This is the bottom end of a lifting arm's column, which has to be set plumb on site. Angles count from a common zero.

- It stands on a steel ring, 450 mm outside and 300 mm inside, with six M20 studs on a 400 mm circle, the first at 12°.
- The column is a tube, 194 mm outside and 174 mm inside, that stands on this part.
- Six upright ribs, 12 mm thick, brace the tube out to a radius of 215 mm, the first at 42°.
- A loose cover with a 474 mm opening must lift over the part.
- A 16 mm cable passes up the middle.
- The column brings 10 kN m of bending.
- The fitter must be able to correct a lean without shims.

We build 40 a year.

A flat ring does this job, laser-cut from 20 mm S355 and welded to the tube and ribs.

It is 470 mm across. That passes the cover with 2 mm all round and leaves 16 mm of plate outside the stud washers. The bore is 160 mm, so the tube's whole wall stands on plate and the cable has ample room.

Six 22 mm holes take the studs. Between them are six M12 threads on a 410 mm circle, for jack screws that push against the ring below. The fitter plumbs the column with these, then tightens the studs. The first jack is at 53°, 11° from a rib and 19° from the next stud, so a spanner fits on each.

The threads are cut after welding. The edges are broken, because hands meet them when the cover is lifted.

The part in OpenSCAD (millimetres):

```openscad
// Column foot.

$fn = 96;

CLEAR_M20 = 22;
JACK_D = 12;
FOOT_D = 470;
FOOT_T = 20;
STUD_PCD = 400;
JACK_PCD = 410;
STUDS = 6;
STUD_START = 12;
JACK_START = 53;
SLEW_SPIGOT = 160;

// Places on a bolt circle.
module bolt_circle(pcd, count, start = 0) {
    for (k = [0 : count - 1])
        rotate(start + 360 * k / count)
            translate([pcd / 2, 0])
                children();
}

module annulus(outside, bore) {
    difference() {
        circle(d = outside, $fn = 360);
        circle(d = bore, $fn = 180);
    }
}

linear_extrude(FOOT_T)
    difference() {
        annulus(FOOT_D, SLEW_SPIGOT);
        bolt_circle(STUD_PCD, STUDS, STUD_START)
            circle(d = CLEAR_M20);
        bolt_circle(JACK_PCD, STUDS, JACK_START)
            circle(d = JACK_D);
    }
```
